The last intermediate gear of a small servo turns on a 1.5 mm steel pin, between a collar at height 0 and a fixed boss, 4 mm across, that comes down to 6.7 mm. It is driven at 2.2:1 by a 15-tooth pinion (module 0.4, 25°, shift −0.075) 9.45 mm away, whose teeth stand free from 2.0 to 7.3 mm. On the opposite side, 11.0 mm away, it drives the output wheel: 34 teeth, module 0.5, 25°, shift −0.2, from 0 to 4.4 mm, at 3.4:1, with a shaft 6.9 mm across rising above it. The output stalls at 0.49 N m. Make it for 30,000 servos a year, greased for life.

At stall the output wheel pushes back with 0.49 N m / 8.5 mm = 58 N, so the small end decides this gear. A 10-tooth pinion of module 0.5 meshes over the full 4.4 mm, at a root stress of about 58 / (4.4 × 0.5 × 0.5) = 53 MPa. Acetal bears that cold, but would yield in a hot servo: at 80 °C its yield stress is only about 35 MPa. The gear is therefore moulded in unfilled PEEK, which still has about 70 MPa there, in a cavity cut for PEEK's smaller shrinkage. The output wheel's teeth bear the same 58 N over the same width, so its designer is asked to mould it in PEEK too, with teeth of the same size. The same is asked for the driving pinion: its teeth bear 58 × 2.5 / 6.6 = 22 N over 2.5 mm, or about 22 / (2.5 × 0.4 × 0.5) = 44 MPa, which is also too much for hot acetal. Ten teeth would be slightly undercut even at 25°; a shift of +0.2 prevents it.

The 33-tooth wheel, 2.5 mm wide, sits at the top, 0.4 mm above the output wheel. Its tips stay clear of the output's shaft.

A recess 0.8 mm deep lets the fixed boss reach into the wheel. The pin is then held closer to the load, and the gear keeps 0.2 mm of end play.

Both tooth sets and the 1.53 mm bore are moulded in one mould half, which keeps them concentric.

The part in FreeCAD (millimetres):

```python
"""Third gear, moulded in unfilled PEEK; the sizes are those of the finished part, without shrinkage."""

import FreeCAD as App
import Part
from FreeCAD import Vector
from math import acos, cos, pi, radians, sin, tan

SHUT_DRAFT = 3.0  # where steel shuts on steel
EDGE_R = 0.2
ROOT_R = 0.3  # inside corners
WHEEL_3 = (0.4, 33, -0.3, 25)
PINION_3 = (0.5, 10, 0.2, 25)
DEDENDUM = {20: 1.25, 25: 1.2}  # in modules, by pressure angle
THINNING = 0.015  # each tooth is so much thinner; with the play of the bores, the output has 0.9 degrees of backlash


def tip_r(gear):
    return gear[0] * (gear[1] / 2 + 1 + gear[2])


GEAR_BORE = 1.53
WHEEL_3_T = 2.5
GEAR_3_H = 7.3
RECESS_D, RECESS_DEPTH = 5.4, 0.8


def lean(height, angle):
    return abs(height) * tan(radians(angle))


def polar(r, angle):
    return Vector(r * cos(angle), r * sin(angle), 0)


def spline(points):
    curve = Part.BSplineCurve()
    curve.interpolate(points)
    return curve.toShape()


def gear_outline(gear):
    """Involute teeth with round roots; the first tooth points along +x."""
    module, teeth, shift, angle = gear
    alpha, pitch_r = radians(angle), module * teeth / 2
    base_r, root_r = pitch_r * cos(alpha), pitch_r + module * (shift - DEDENDUM[angle])
    foot_r = max(base_r, root_r + 0.3 * module)
    at_base = (module * (pi / 2 + 2 * shift * tan(alpha)) - THINNING) / (2 * pitch_r) + tan(alpha) - alpha
    radii = [foot_r + (tip_r(gear) - foot_r) * (k / 4) ** 1.5 for k in range(5)]
    flank = [(r, at_base - tan(acos(base_r / r)) + acos(base_r / r)) for r in radii]
    pitch = 2 * pi / teeth
    edges = []
    for k in range(teeth):
        rising = [polar(r, k * pitch - half) for r, half in flank]
        falling = [polar(r, k * pitch + half) for r, half in reversed(flank)]
        next_foot = polar(foot_r, (k + 1) * pitch - flank[0][1])
        edges += [
            spline(rising),
            Part.LineSegment(rising[-1], falling[0]).toShape(),
            spline(falling),
            Part.Arc(falling[-1], polar(root_r, (k + 0.5) * pitch), next_foot).toShape(),
        ]
    return Part.Face(Part.Wire(edges))


def rims_at(shape, z):
    return [e for e in shape.Edges if e.isClosed() and abs(e.CenterOfMass.z - z) < 1e-4]


pinion = gear_outline(PINION_3).extrude(Vector(0, 0, GEAR_3_H))
wheel = gear_outline(WHEEL_3).extrude(Vector(0, 0, WHEEL_3_T))
wheel.translate(Vector(0, 0, GEAR_3_H - WHEEL_3_T))
gear = pinion.fuse(wheel).removeSplitter()

recess_z = GEAR_3_H - RECESS_DEPTH
recess = Part.makeCone(
    RECESS_D / 2, RECESS_D / 2 + lean(RECESS_DEPTH, SHUT_DRAFT), RECESS_DEPTH, Vector(0, 0, recess_z)
)
gear = gear.cut(recess)
gear = gear.makeFillet(ROOT_R, rims_at(gear, recess_z))

bore = Part.makeCylinder(GEAR_BORE / 2, GEAR_3_H)
mouth = Part.makeCone(GEAR_BORE / 2 + EDGE_R, GEAR_BORE / 2, EDGE_R)
gear = gear.cut(bore).cut(mouth)

result = gear
Part.show(result)
```
